- Drives the track of a robot's front flipper. It wears and is sold as a spare; 200 a year go into new robots.
- Datum: the axle's collar face; z outward.
- Metal hub: starts at z 0, 22 mm long, 26 mm knurled, with a 4 mm wide waist of 24.5 mm at its middle. The wheel's hub bears on its outer end.
- Track: 20 mm pitch, 18 pitches round the sprocket, z -3.5 to 16.5. Band 4 mm thick, its lugs 3.5 mm high and 7.6 mm wide at the root, 4 mm at the tip.
- Flipper plates: inner one's face at z -5; outer one from z 18 to 21, with a 35 mm hole.
- Screw heads on a 45 mm circle reach z -2.8.
- Loads: 7 N·m from the axle; 900 N on one tooth when the robot lands with its wheels off.
- Mud, grit, -20 to +60 °C.

Wear, spares and 200 a year justify a mould. Glass-filled PA6 is moulded straight onto the metal hub, whose knurl carries the torque and whose waist locks it lengthwise.

The rim spans z -3.5 to 17, 1 mm or more clear of both plates. It has 18 grooves for the lugs. The teeth are hollowed from both sides to keep the walls even, and all faces along the pull have 0.6° of draft.

A landing on one tooth bends the rim between its supports. Nine spokes, one under every second groove, and a 2.5 mm web between them carry that load to the hub. The web starts at z 1, so it clears the screw heads by 3.8 mm. Its edges are rounded by 1.25 mm into rim, spokes and hub.

The 33 mm boss passes through the outer plate's hole with 1 mm all round.

The part in build123d (millimetres):

```python
"""Flipper sprocket. Its web and spokes stand 3.8 clear of the screw heads on the flipper's hub.
Here z runs outward from the robot's middle plane; the axle's collar face, the brief's z 0, lies at 164."""

from math import pi, radians, tan
from build123d import *

DRAFT = 0.6  # degrees
AXLE_COLLAR = (160.7, 164)
TRACK_PITCH = 20
BAND_T = 4
LUG_H = 3.5
SPROCKET_TEETH = 18
FLIPPER_TRACK_Z = (160.5, 180.5)
SPROCKET_WEB = 2.5  # backs a sprocket's rim between its spokes
FLIPPER_GAP = (159, 182)
HUB_D = 33
INSERT_D, INSERT_L, INSERT_WAIST, INSERT_PROUD = 26, 22, (24.5, 4), 1  # knurled metal hubs that wheels and sprockets are moulded on
X = Vector(1, 0, 0)
Z = Vector(0, 0, 1)
ABOVE = (Align.CENTER, Align.CENTER, Align.MIN)
CUT = Mode.SUBTRACT


def frame(origin, z=Z, x=None):
    return Location(Plane(origin, x_dir=x, z_dir=z))


def spots(points, z, way=Z):
    return [frame((x, y, z), way, X) for x, y in points]


def turned(profile, mode=Mode.ADD, fillets=()):
    """Revolves (diameter, z) corners about z; a third number breaks that corner. fillets: diameter, z and radius."""
    corners = [Vector(p[0] / 2, p[1]) for p in profile]
    points = []
    for k, p in enumerate(profile):
        here, beside = corners[k], (corners[k - 1], corners[(k + 1) % len(corners)])
        points += [here + (other - here).normalized() * p[2] for other in beside] if len(p) > 2 else [here]
    with BuildSketch(Plane.XZ) as section:
        Polygon(*points, align=None)
        for d, z, r in fillets:
            fillet(section.vertices().sort_by_distance((d / 2, z))[0], r)
    revolve(section.sketch, Axis.Z, mode=mode)


def rod(d, z0, z1, at=((0, 0),), mode=Mode.ADD, on=Location()):
    with Locations(*[on * Pos(x, y, min(z0, z1)) for x, y in at]):
        Cylinder(d / 2, abs(z1 - z0), align=ABOVE, mode=mode)


def drafted(d, length):
    """A moulded diameter, so far along its draft."""
    return round(d - 2 * length * tan(radians(DRAFT)), 2)


def sprocket_rim(teeth, zs, parting, wall=2.5, flange=None, web=0):
    """A toothed rim with a groove on +x; gives its inner radius, which is least at the parting. A web lies just beyond the parting."""
    r = teeth * TRACK_PITCH / (2 * pi) - BAND_T / 2
    floor = r - LUG_H - 0.4
    bore = round(2 * (floor - wall), 1)
    with BuildSketch(Plane.XY.offset(zs[0])) as rim:
        Circle(r)
        with PolarLocations(0, teeth):
            Polygon((floor, -2.6), (r + 0.5, -4.9), (r + 0.5, 4.9), (floor, 2.6), align=None, mode=CUT)
    extrude(rim.sketch, zs[1] - zs[0], taper=DRAFT)
    if flange:
        rod(flange[0], zs[0] - flange[1], zs[0])
    for end in {zs[0] - (flange[1] if flange else 0), zs[1]} - {parting}:
        depth = abs(parting - end) - (web if end > parting else 0)
        grow = depth * tan(radians(DRAFT))
        with BuildSketch(Plane((0, 0, end), X, Z * (parting - end))) as core:  # hollows the teeth
            Circle(bore / 2 + grow)
            with PolarLocations(r - wall - 3, teeth, 180 / teeth):
                Rectangle(6 + 2 * grow, 5.6 + 2 * grow)
        extrude(core.sketch, depth, taper=DRAFT, mode=CUT)
    return bore / 2


def spokes(reach, count, width, zs):
    """Ribs that thin from the first height to the second."""
    with BuildSketch(Plane((0, 0, zs[0]), X, Z * (zs[1] - zs[0]))) as star:
        with PolarLocations(reach / 2, count):
            Rectangle(reach + 2, width)
    extrude(star.sketch, abs(zs[1] - zs[0]), taper=DRAFT)


def boss(d, z0, z1, at=((0, 0),), mode=Mode.ADD):
    with Locations(*spots(at, z0, Z * (z1 - z0))):
        Cone(d / 2, drafted(d, abs(z1 - z0)) / 2, abs(z1 - z0), align=ABOVE, mode=mode)


FLIPPER_SPROCKET_Z = FLIPPER_TRACK_Z[0], FLIPPER_GAP[1] - 1


def round_web(sprocket, z):
    """Blends both sides of the web that begins at z into rim, spokes and hub"""
    sides = sprocket.faces().filter_by(Plane.XY).filter_by_position(Axis.Z, z - 0.1, z + SPROCKET_WEB + 0.1)
    fillet(sides.edges(), SPROCKET_WEB / 2)


def hub_outline(length):
    """Corners of a metal hub's outside; its waist locks it in the moulding."""
    d, width = INSERT_WAIST
    low, high = (INSERT_L - width) / 2, (INSERT_L + width) / 2
    return [(INSERT_D, 0, 0.3), (INSERT_D, low), (d, low), (d, high), (INSERT_D, high), (INSERT_D, length, 0.3)]


def hub_room(z):
    """Leaves free what the metal hub that begins at z takes up."""
    turned([(0, z), *[(d, z + up) for d, up, *_ in hub_outline(INSERT_L)], (0, z + INSERT_L)], CUT)


def moulded_hub(z):
    """The ends of the boss round the metal hub that begins at z."""
    return z + INSERT_PROUD, z + INSERT_L - INSERT_PROUD


rim, hub = FLIPPER_SPROCKET_Z, moulded_hub(AXLE_COLLAR[1])
with BuildPart() as sprocket:
    spokes(sprocket_rim(SPROCKET_TEETH, rim, hub[0], web=SPROCKET_WEB), 9, 2.8, (hub[0], rim[1]))
    boss(HUB_D, *hub)
    round_web(sprocket, hub[0])
    hub_room(AXLE_COLLAR[1])

result = sprocket.part
```
